Electronics in the right half of an aircraft's nose need a level floor that crews reach from above, its top 30 mm below the chord plane. With x from the centreline and y from the nose tip, a keel's face stands at x 31, one frame supports the floor at y 760 and another closes it off at y 1375.5, while the skins leave room out to x 250 at y 300, x 490 at y 760 and x 620 from y 1000; M4 screw pairs, spaced along y, belong to units at (90, 400), 69 mm apart, (160, 640), 124 mm, (130, 860), 74 mm, and (350, 880), 64 mm, and a circuit board at (300, 1120) has six M4 screws at x 0 and ±89, y ±49 from its middle. Cables rise from below near y 1295, the load is under 1 kg at 3.23 g, and three are needed a year.

Less than 1 kg at 3.23 g is about 30 N, so stiffness under a hand matters more than strength. The tray is 4 mm plywood, laser-cut in one piece and bonded along the keel and its frames. On the frames at y 760 and y 1375.5 alone it is too soft: between them its outer edge runs free for over 600 mm, and a hand's 50 N there bends it by about 20 mm. So a third frame, of 6 mm plywood, is asked of the frames' designer, beneath it at y 1053, from the keel out to x 530 and down to the lower skin; that cuts the sag to about 6 mm. Without a frame of its own, the front corner at x 200, y 300 is too soft as well: it juts out 169 mm from the keel and 460 mm ahead of the frame at y 760, and the same hand bends it by about 10 mm if the bond along the keel holds it rigidly, and by over 20 mm if that bond gives like a hinge. So a fourth frame, of 3 mm plywood, is asked of the same designer, beneath it at y 410, from the keel out to x 250 and down to the lower skin; that leaves about 6 mm there too. Both go in before the tray, whose openings and screws stand clear of them, so that their bonds run unbroken.

It runs from y 300 to the rear frame and widens from x 200 to x 540, which keeps its edge at least 40 mm inside the skins. Eight 4.5 mm holes take the units' screws and six of 4.2 mm the board's. Eleven round openings of 80 to 140 mm lie between the units. They save mass and let cables through; three of them stand in a row at y 1295, where the looms come up.

The part in OpenSCAD (millimetres):

```openscad
// Right tray.

$fn = 96;

BOND = 0.12;  // epoxy line
NOSE_SEAM_Y = 1380;
THIN_PLY = 4;
PLY = 6;
THICK_PLY = 9;
KEEL_GAP = 50;
TRAY_EDGE = [[200, 300], [440, 760], [540, 1000]];
TRAY_HOLES = [  // x, y, diameter: for the cables, and between the units
    [140, 1295, 110], [300, 1295, 110], [460, 1295, 110],
    [470, 1140, 100], [115, 1160, 110], [110, 990, 110],  // clear of the frame at y 1053
    [195, 470, 110], [285, 665, 140], [240, 870, 140], [430, 990, 110], [270, 1000, 80],
];
EAR = 14;
BOARD_AT = [300, 1120];
BOARD_HOLES = [for (x = [-89, 0, 89], y = [-49, 49]) [x, y]];

UNIT_PLACES = [  // x, y, length of the unit along y
    [90, 400, 55],   // Air data unit
    [160, 640, 110], // Autopilot
    [130, 860, 60],  // Satellite receiver
    [350, 880, 50],  // Backup receiver
];

KEEL_EDGE = KEEL_GAP / 2 + PLY + BOND;
end = NOSE_SEAM_Y - THICK_PLY / 2 - BOND;
corners = concat(
    [[KEEL_EDGE, TRAY_EDGE[0][1]]],
    TRAY_EDGE,
    [[TRAY_EDGE[2][0], end], [KEEL_EDGE, end]]
);

// The screw holes of the units on the tray.
unit_holes = [for (u = UNIT_PLACES, i = [-1, 1]) [u[0], u[1] + i * (u[2] + EAR) / 2]];

function sized(spots, d, at = [0, 0]) = [for (p = spots) [at[0] + p[0], at[1] + p[1], d]];

// A flat piece about its middle plane. holes: x, y, diameter.
module plate(outline, thick, holes = []) {
    linear_extrude(height = thick, center = true)
        difference() {
            polygon(outline);
            for (h = holes)
                translate([h[0], h[1]])
                    circle(d = h[2]);
        }
}

plate(corners, THIN_PLY, concat(
    sized(unit_holes, 4.5),
    TRAY_HOLES,
    sized(BOARD_HOLES, 4.2, BOARD_AT)
));
```
